A car's propeller shaft is centred at each end on a 16 mm pilot pin, through a bronze bush held in rubber; this part encloses the rubber and fixes it to the shaft's flange. From the flange's bolt face, the flange has a 31.00 mm bore that runs from 6 mm in front to 20 mm behind, and the pin's working length lies from 8 to 29 mm in front, all of which has to be covered. The bush is 20 mm across and needs about 4 mm of rubber round it, the pin must be free to enter at a slight tilt, and a closing plug and grease need room behind the bush. The flex disc round it leaves a 50 mm hole; two a shaft make 100,000 a year.

Twenty millimetres of bush with 4 mm of rubber on each side asks for a 28 mm bore, and the flange fixes the outside at 31 mm. That leaves a 1.5 mm wall, which suits a deep-drawn cup in DC01 steel.

It is 48 mm long. Pressed in with 29 mm in front of the bolt face, it covers the pin's whole working length, and its rear end stops 19 mm behind the face, inside the flange's bore. The space behind the bush takes grease and plug.

The cup's floor faces the pin. It is pierced to 25 mm, which leaves a rim over the outer 1.5 mm of the rubber's end, and 4.5 mm round the pin for tilt.

The outside is ground to 31.05 mm, because the fit is only 0.05 mm tight and a drawn wall varies more than that.

The part in FreeCAD (millimetres):

```python
"""Sleeve shell. Its floor is on z = 0 and faces the pin; the flange's bolt face is at z = 29."""

import math

import FreeCAD as App
import Part
from FreeCAD import Vector

SLEEVE_D = 31
SLEEVE_L, SLEEVE_T, SLEEVE_MOUTH, SLEEVE_BEND, SLEEVE_GRIP = 48, 1.5, 25, 1, 0.05


def cup_section(d, t, bend, height, hole=0):
    """A drawn cup that stands on z = 0."""
    bend_x, bend_z = d / 2 - t - bend, t + bend
    c = math.sqrt(0.5)

    floor_outer = Vector(bend_x, 0, 0)
    wall_outer = Vector(d / 2, 0, bend_z)
    wall_inner = Vector(d / 2 - t, 0, bend_z)
    floor_inner = Vector(bend_x, 0, t)
    mid_outer = Vector(bend_x + (bend + t) * c, 0, bend_z - (bend + t) * c)
    mid_inner = Vector(bend_x + bend * c, 0, bend_z - bend * c)

    rim_outer = Vector(d / 2, 0, height)
    rim_inner = Vector(d / 2 - t, 0, height)
    hole_bottom = Vector(hole / 2, 0, 0)
    hole_top = Vector(hole / 2, 0, t)

    edges = [
        Part.LineSegment(hole_bottom, floor_outer).toShape(),
        Part.Arc(floor_outer, mid_outer, wall_outer).toShape(),
        Part.LineSegment(wall_outer, rim_outer).toShape(),
        Part.LineSegment(rim_outer, rim_inner).toShape(),
        Part.LineSegment(rim_inner, wall_inner).toShape(),
        Part.Arc(wall_inner, mid_inner, floor_inner).toShape(),
        Part.LineSegment(floor_inner, hole_top).toShape(),
        Part.LineSegment(hole_top, hole_bottom).toShape(),
    ]
    return Part.Face(Part.Wire(edges))


shell = cup_section(
    SLEEVE_D + SLEEVE_GRIP, SLEEVE_T, SLEEVE_BEND, SLEEVE_L, SLEEVE_MOUTH
).revolve(Vector(0, 0, 0), Vector(0, 0, 1), 360)

result = shell
Part.show(result)
```
